A robot's last drive is laid sideways into the wrist, and this removable shell closes over it and clamps it. Measured up the drive's axis from the middle of its rotating seam, the shell grips a steel block at 15 mm, 8.7 mm thick with a back of 40.4 mm radius; two M3 screws stand 39.6 mm to either side of the axis at the same height, in dowel sleeves 5 mm across that stand 3 mm out of the fixed shell, whose face lies in the plane of the axis. The drive's two rims, 38 mm in radius, stand from 8.5 to 21.5 mm, and the groove between them goes down to 35 mm in radius. The turning flange ends 0.4 mm below the seam's middle, the upper shell begins at 52.1 mm, and the skin must run flush with that of the fixed shells, 44 mm in radius from the seam up to 29.5 mm and 46 mm from 34.5 mm to the top, with no gap that lets a 1 mm wire through; the drive passes up to 23 N m, and 2,000 shells are needed a year.

The screws must squeeze the drive and not bottom on the fixed shell, so this shell's face stops 0.6 mm short of the axis plane. It is die-cast in A380 with a 3 mm wall, and the die opens square to that face.

Ordinary draft would widen the seams at the top and bottom edges from the parting to the crown. I let these two edges slope by 3 degrees across the wall instead. Their inner corners then keep the same gap all the way round: 0.6 mm at the upper shell and 0.8 mm at the turning flange, both under 1 mm.

A rib carries the milled channel for the block, 8.8 mm wide. The screw heads sit in cored pockets, 8 mm from the axis plane. With seats at 11.3 mm the heads' outer edges would reach 44.7 mm from the drive's axis and stand 0.6 mm proud of the skin; at 8 mm they reach 43.8 mm and lie 0.3 mm under it. The pockets open sideways through the skin, as a lip left there would be 0.7 mm thick at most. The screws are M3 x 16 and reach 8 mm into the fixed shell, 5 mm of it past the sleeves. The sleeves slide into 5.02 mm holes that are 0.5 mm deeper than the sleeves reach, so the shell can close until the block is tight.

The part in FreeCAD (millimetres):

```python
"""Wrist clamp shell.

The origin is the wrist's centre. The drive's axis points up along +Y at x = 88, z = 0; the middle of its seam lies at y = -51.5.
"""

import FreeCAD as App
import Part
from FreeCAD import Vector
from math import cos, radians, sin, tan

WRIST_OFFSET = 88
WRIST_R = 44
WRIST_WALL = 3
GAP = 0.4  # from the middle of a seam to each link
SLIT = 0.6  # between the halves of a link; tolerances and seating take 0.5 at most, so the screws' torque sets the clamp
DRAFT = 2
EDGE_DRAFT = 3  # across the wall, on both edges of the wrist's clamp shell
FLANGE_SEAM = 51.5  # seam of axis 7 from the wrist centre
TOWER_R = 46
TOWER_TOP = 54
GROOVE_AT, BLOCK_SPAN, SEAT_CUTTER, RIM_GAP = 15, 36, 16, 0.6
WEDGE_ROOM = 0.5
SNUG = 0.01
RIM, GROOVE, SEAT = 38, 4.4, 40.4
CLAMP_AT, BOSS = 39.6, 8.4
GRIP = 8  # from the axis plane to the screws' heads, which lie under the skin
DOWEL_D, DOWEL_LENGTH = 5, 6
HEAD, CLEAR, SINK = 5.5, 3.4, 6  # M3

X, Z = Vector(1, 0, 0), Vector(0, 0, 1)
TOWER = App.Placement(Vector(WRIST_OFFSET, 0, 0), App.Rotation(X, -90))
MOUTH = -FLANGE_SEAM  # along the tower's axis
SCREW_Z = MOUTH + GROOVE_AT


def spun(corners):
    """A solid of revolution about Z from corners (r, z) that may be rounded (r, z, radius), save the first; its seam lies off the partings."""
    points = [Vector(-c[0], 0, c[1]) for c in corners]
    edges, last = [], points[0]
    for k in range(1, len(points)):
        point = points[k]
        if len(corners[k]) < 3:
            edges.append(Part.LineSegment(last, point).toShape())
            last = point
            continue
        radius = corners[k][2]
        back = (points[k - 1] - point).normalize()
        ahead = (points[(k + 1) % len(points)] - point).normalize()
        half = back.getAngle(ahead) / 2
        start = point + back * (radius / tan(half))
        end = point + ahead * (radius / tan(half))
        middle = point + (back + ahead).normalize() * (radius / sin(half) - radius)
        edges.append(Part.LineSegment(last, start).toShape())
        edges.append(Part.Arc(start, middle, end).toShape())
        last = end
    edges.append(Part.LineSegment(last, points[0]).toShape())
    return Part.Face(Part.Wire(edges)).revolve(Vector(0, 0, 0), Z, 360)


def polar(r, angle, z=0):
    return Vector(r * cos(radians(angle)), r * sin(radians(angle)), z)


def wrist_skin(depth=0):
    """The tower of axis 7."""
    r, wide = WRIST_R - depth, TOWER_R - depth
    past = 3 * bool(depth)
    return spun([(0, -FLANGE_SEAM - 2 - past), (r - 0.2, -FLANGE_SEAM - 2 - past), (r + 0.3, -22, 6), (wide - 0.4, -17, 6),
                 (wide, 0), (wide - 1.5, TOWER_TOP - depth), (0, TOWER_TOP - depth)])


def seat_rib():
    # A band at the mouth, in which the seat of the insert block is milled
    bore, far = RIM + RIM_GAP, WRIST_R + 25
    low, high = SCREW_Z - GROOVE - 2, SCREW_Z + GROOVE + 2
    band = spun([(far, low - 1.7), (bore, low), (bore, high), (far, high + 1.7)])
    corners = [(10, -0.70 * RIM), (WRIST_R + 3, -0.92 * RIM), (WRIST_R + 3, 0.92 * RIM), (10, 0.70 * RIM)]
    points = [Vector(x, y, MOUTH - 10) for x, y in corners]
    width = Part.Face(Part.makePolygon(points + points[:1]))
    return band.common(width.extrude(Vector(0, 0, 80)))


def boss(y, back=20):
    r, length = BOSS / 2 - back * tan(radians(DRAFT)), 50 + back
    return Part.makeCone(r, r + length * tan(radians(DRAFT)), length, Vector(-back, y, SCREW_Z), X)


def head_pocket(y):
    """Cored pocket for a screw's head."""
    return Part.makeCone(SINK / 2, SINK / 2 + 52 * tan(radians(1.5)), 52, Vector(GRIP, y, SCREW_Z), X)


def side_opening(y, way):
    """Lead a head pocket out through the skin beside it, so that no thin lip is left."""
    def window(rise):
        half = HEAD / 2 + rise * tan(radians(1.5))
        points = [Vector(GRIP + rise, y + v, SCREW_Z + u) for u, v in ((-half, 0), (half, 0), (half, way * 10), (-half, way * 10))]
        return Part.makePolygon(points + points[:1])

    return Part.makeLoft([window(0), window(20)], True, True)


def screw_hole(y):
    """Clearance hole and the dowel sleeve's seat, in which the sleeve slides."""
    size, depth = DOWEL_D + 2 * SNUG, DOWEL_LENGTH / 2 + WEDGE_ROOM
    return [Part.makeCylinder(CLEAR / 2, GRIP + 2, Vector(-1, y, SCREW_Z), X),
            Part.makeCylinder(size / 2, depth + 0.5, Vector(-0.5, y, SCREW_Z), X),
            Part.makeCone(size / 2, 0, 0.3 * size, Vector(depth, y, SCREW_Z), X)]


def seat_cut():
    """The milled channel for the mouth's insert block, with the run-out of the seat's cutter at both ends."""
    low, span = SCREW_Z - GROOVE, BLOCK_SPAN
    outer, inner, middle = SEAT, SEAT - SEAT_CUTTER, SEAT - SEAT_CUTTER / 2
    tip = polar(middle, span, low) + polar(SEAT_CUTTER / 2, span + 90)
    other_tip = polar(middle, -span, low) + polar(SEAT_CUTTER / 2, -span - 90)
    wire = Part.Wire([
        Part.Arc(polar(outer, -span, low), polar(outer, 0, low), polar(outer, span, low)).toShape(),
        Part.Arc(polar(outer, span, low), tip, polar(inner, span, low)).toShape(),
        Part.Arc(polar(inner, span, low), polar(inner, 0, low), polar(inner, -span, low)).toShape(),
        Part.Arc(polar(inner, -span, low), other_tip, polar(outer, -span, low)).toShape(),
    ])
    return Part.Face(wire).extrude(Vector(0, 0, 2 * GROOVE))


# The shell is built about the tower's axis, with its parting across X
shell = wrist_skin().common(Part.makeBox(200, 400, 400, Vector(SLIT, -200, -200)))
room = wrist_skin(WRIST_WALL).cut(seat_rib())
for side in (1, -1):
    room = room.cut(boss(side * CLAMP_AT))
shell = shell.cut(room)

# its two edges take their draft across the wall, so that the seams are as narrow at the crown as at the parting
top, low, mouth, fall = TOWER_R - WRIST_WALL - 0.5, WRIST_R - WRIST_WALL - 0.5, GAP - FLANGE_SEAM, 10 * tan(radians(EDGE_DRAFT))
shell = shell.common(spun([(0, 1), (top, 0), (top + 10, -fall), (low + 10, mouth + fall), (low, mouth), (0, mouth - 1)]))

for side in (1, -1):
    y = side * CLAMP_AT
    for tool in [head_pocket(y), side_opening(y, side)] + screw_hole(y):
        shell = shell.cut(tool)
shell = shell.cut(seat_cut()).removeSplitter()

result = shell.transformed(TOWER.toMatrix())
Part.show(result)
```
